We need the shaft of a robot's elbow joint, 100 a year. It turns with the forearm, and the shoulder has to lift it, so weight matters.

Along the shaft, from the middle of the joint:
- z −31 to 31: forearm block, bore 20.02, driven by 6 × 14 keys at z ±23.5.
- 31.5 to 46.5 on both sides: taper roller bearings, bore 20, pressed on.
- z 67: belt pulley, 19 wide, bore 20, with a third 6 × 14 key. It must slide on by hand.

All keys lie in one line. The shaft is pushed in from the pulley's side, through the block. Caps and covers leave room from z −48 to 85.

At peak the belt pulls 690 N and brings 21 N m.

Block, bearings and pulley all have a 20 mm bore, so the shaft is one plain diameter that can be pushed through from one side. It runs from z −46 to 76.

The belt bends it most at the bearing beside the pulley: 690 N × 28 mm = 19 N m, or 25 MPa in a 20 mm shaft. No key seat lies in that section. The pulley's key loads the metal harder: 21 N m / 10 mm = 2,100 N on about 8 × 2.7 mm, or 97 MPa. The shaft's curve and the key's chamfer take the rest of the seat's 3.5 mm.

Aluminium 7075-T6 carries both and weighs about 105 g, where steel would weigh 300.

The shaft is turned on the tailstock, and three seats 3.5 mm deep are milled in V-blocks. The bearing seats are ground to 20.012 mm for a press fit. Beyond z 48 the shaft drops to 19.98 mm, so the pulley slides on.

The part in build123d (millimetres):

```python
"""Elbow spindle."""

import math
from build123d import *

FIT = 0.04  # half of it comes off the diameter where the pulley slides on
SEAT = 0.012  # goes on the diameter of a bearing's seat, k6
TIGHT = 0.02  # comes off the width of a key seat, P9


def polar(r, angle, centre=(0, 0)):
    return centre[0] + r * math.cos(math.radians(angle)), centre[1] + r * math.sin(math.radians(angle))


KEY_SEAT = {3: 1.8, 4: 2.5, 5: 3, 6: 3.5}  # DIN 6885: depth in the shaft
J3_BELT_LEVEL = 67
J3_KEYS, J3_SPINDLE_END = (-23.5, 23.5, J3_BELT_LEVEL), J3_BELT_LEVEL + 9
J3_SPINDLE_OUTLINE = [(0, -46), (10 + SEAT / 2, -46, 1), (10 + SEAT / 2, 47), (10 - FIT / 4, 48), (10 - FIT / 4, J3_SPINDLE_END, 1), (0, J3_SPINDLE_END)]
CUT = Mode.SUBTRACT


def outline(corners):
    """A face from corners (u, v), or (u, v, radius) where they are rounded."""
    with BuildSketch() as sketch:
        Polygon(*[c[:2] for c in corners], align=None)
        for u, v, radius in (c for c in corners if len(c) > 2 and c[2]):
            fillet(sketch.vertices().sort_by_distance((u, v, 0))[0], radius)
    return sketch.face()


def band(circles):
    """The face inside a band drawn anticlockwise round circles (u, v, radius); radius 0 is a corner, a negative one a hollow."""
    runs = []
    for (u, v, r), (u2, v2, r2) in zip(circles, circles[1:] + circles[:1]):
        out = math.degrees(math.atan2(v2 - v, u2 - u) - math.acos((r - r2) / math.hypot(u2 - u, v2 - v)))
        runs.append((Vector(polar(r, out, (u, v))), Vector(polar(r2, out, (u2, v2)))))
    with BuildSketch() as sketch:
        with BuildLine():
            for (start, end), (following, _) in zip(runs, runs[1:] + runs[:1]):
                Line(start, end)
                if (following - end).length > 1e-6:
                    TangentArc(end, following, tangent=end - start)
        make_face()
    return sketch.face()


def slot(start, end, width):
    return band([(*start, width / 2), (*end, width / 2)])


def chamfered(corners):
    """The corners of a turned outline, with its chamfers drawn out."""
    points = []
    for before, corner, after in zip(corners[-1:] + corners[:-1], corners, corners[1:] + corners[:1]):
        here = Vector(corner[:2])
        points += [tuple(here + (Vector(other[:2]) - here).normalized() * corner[2])[:2] for other in (before, after)] if len(corner) > 2 else [corner]
    return points


def prism(face, start, end, axis="Z", mode=Mode.ADD):
    """Extrudes a face along an axis; u and v are the other two axes in the order x, y, z."""
    low = min(start, end)
    plane = {"X": Plane.YZ.offset(low), "Y": Plane.XZ.offset(-low), "Z": Plane.XY.offset(low)}[axis]
    return extrude(plane * face, abs(end - start), dir=[float(axis == a) for a in "XYZ"], mode=mode)


def turned(corners, mode=Mode.ADD):
    return revolve(Plane.XZ * outline(chamfered(corners)), Axis.Z, mode=mode)


def key_seat(d, width, length, middle):
    prism(slot((0, middle - (length - width) / 2), (0, middle + (length - width) / 2), width - TIGHT), d / 2 - KEY_SEAT[width], d, "X", CUT)


with BuildPart() as spindle:
    turned(J3_SPINDLE_OUTLINE)
    for middle in J3_KEYS:
        key_seat(20, 6, 14, middle)

result = spindle.part
```
